- Lifts one corner of a 2.25 kg drone that flies from salt water; turns anticlockwise seen from above.
- Thrust: 5.5 N in a hover, 8.5 N with load, 17 N at most, at about 6,600 rpm and no more than 0.35 N m.
- The next propeller's axis is 339 mm away and turns in the same plane. The largest disc that fits saves battery.
- Datum: top of the motor's boss, 15 mm across, on which the hub stands. The motor's rim, 46 mm across, lies 2.5 mm below.
- A metal nut, 18 mm across, sits on the hub at z 11.5. Its knurled spigot, 10.08 mm across and 10.5 mm long, is pressed down into the hub.
- 6,000 a year.

A wide, slow disc hovers on the least power, so I go to 330 mm across, which leaves 9 mm to the neighbour's tips. Two blades, with about 140 mm of pitch over their outer half.

I mould it in nylon with 30 per cent glass, which makes the twisted blade in one shot. The blade is about 4 mm thick at the root and 1.3 mm at the tip. Its edges end in a land 0.4 mm thick, where the mould parts and the melt can still fill.

The root carries the load. Half of 17 N, centred near radius 115 mm, gives 8.5 x 106 = 900 N mm where the blade leaves the hub. The section there is about 12.5 x 3.7 mm, so the stress is near 50 MPa, and half that in a loaded hover. Centrifugal pull adds a little. Fatigue in wet nylon needs a test.

The hub is 18 mm across and 11.5 mm high. Its 10 mm bore grips the nut's spigot with 0.08 mm of press.

The part in CadQuery (millimetres):

```python
"""Anticlockwise propeller."""

import cadquery as cq

HUB_D, HUB_H, HUB_BORE = 18, 11.5, 10
BLADE_ROWS = [(6, 5, 5, 7.2, 4.2, 4.2), (14, 8, 9, 8.9, 2.5, 3.9), (26, 11.5, 17, 10.4, 0.9, 3.2), (40, 13, 20.5, 10.8, 0.2, 2.8), (56, 12, 18.5, 10.6, 0.5, 2.5), (90, 10, 14, 9, 3, 2), (130, 8, 9, 7.6, 4.7, 1.6), (165, 6, 5.5, 6.7, 5.1, 1.3)]
BLADE_EDGE = 0.4  # the land where the mould parts


def between(rows, x):
    """The row at x, on cubic splines through the given rows that leave both ends level."""
    k = min(max(sum(r[0] <= x for r in rows) - 1, 0), len(rows) - 2)
    spans = [b[0] - a[0] for a, b in zip(rows, rows[1:])]
    t, row = (x - rows[k][0]) / spans[k], []
    for values in list(zip(*rows))[1:]:
        rates, slopes = [(b - a) / h for a, b, h in zip(values, values[1:], spans)], [0] * len(rows)
        for i in [*range(1, len(spans))] * 12:
            slopes[i] = (spans[i] * (3 * rates[i - 1] - slopes[i - 1]) + spans[i - 1] * (3 * rates[i] - slopes[i + 1])) / (2 * (spans[i - 1] + spans[i]))
        row.append(values[k] + spans[k] * t * (t * (3 - 2 * t) * rates[k] + (1 - t) ** 2 * slopes[k] + t * (t - 1) * slopes[k + 1]))
    return row


BLADE_STATIONS = [BLADE_ROWS[0][0] + (BLADE_ROWS[-1][0] - BLADE_ROWS[0][0]) * k / 20 for k in range(21)]


def blade_chord(r, hand):
    """Leading edge, trailing edge and thickness at that radius. hand is 1 for anticlockwise, -1 for clockwise."""
    rows = [(0, *BLADE_ROWS[0][1:]), *BLADE_ROWS, (200, 4, 2.5, 5.8, 5.5, 1)]
    lead, trail, high, low, thick = between(rows, r)
    return cq.Vector(r, hand * lead, high), cq.Vector(r, -hand * trail, low), thick


def blade_section(r, hand):
    lead, trail, thick = blade_chord(r, hand)
    land, swell = cq.Vector(0, 0, BLADE_EDGE / 2), cq.Vector(0, 0, thick - BLADE_EDGE)
    chord = trail - lead
    back = cq.Edge.makeBezier([lead + land, lead + chord * 0.05 + land + swell * 1.2, lead + chord * 0.55 + land + swell * 0.9, trail + land])
    face = cq.Edge.makeBezier([trail - land, lead + chord * 0.55 - land - swell * 0.05, lead + chord * 0.05 - land - swell * 0.35, lead - land])
    return cq.Wire.assembleEdges([back, cq.Edge.makeLine(trail + land, trail - land), face, cq.Edge.makeLine(lead - land, lead + land)])


hand = 1
bore = HUB_BORE

blade = cq.Workplane(obj=cq.Solid.makeLoft([blade_section(r, hand) for r in BLADE_STATIONS]))
hub = (
    cq.Workplane("XZ")
    .polyline([(bore / 2, 0), (HUB_D / 2 - 0.1, 0), (HUB_D / 2, HUB_H / 2), (HUB_D / 2 - 0.1, HUB_H), (bore / 2, HUB_H)])
    .close()
    .revolve(360, (0, 0), (0, 1))
)

result = hub.union(blade).union(blade.rotate((0, 0, 0), (0, 0, 1), 180))
```
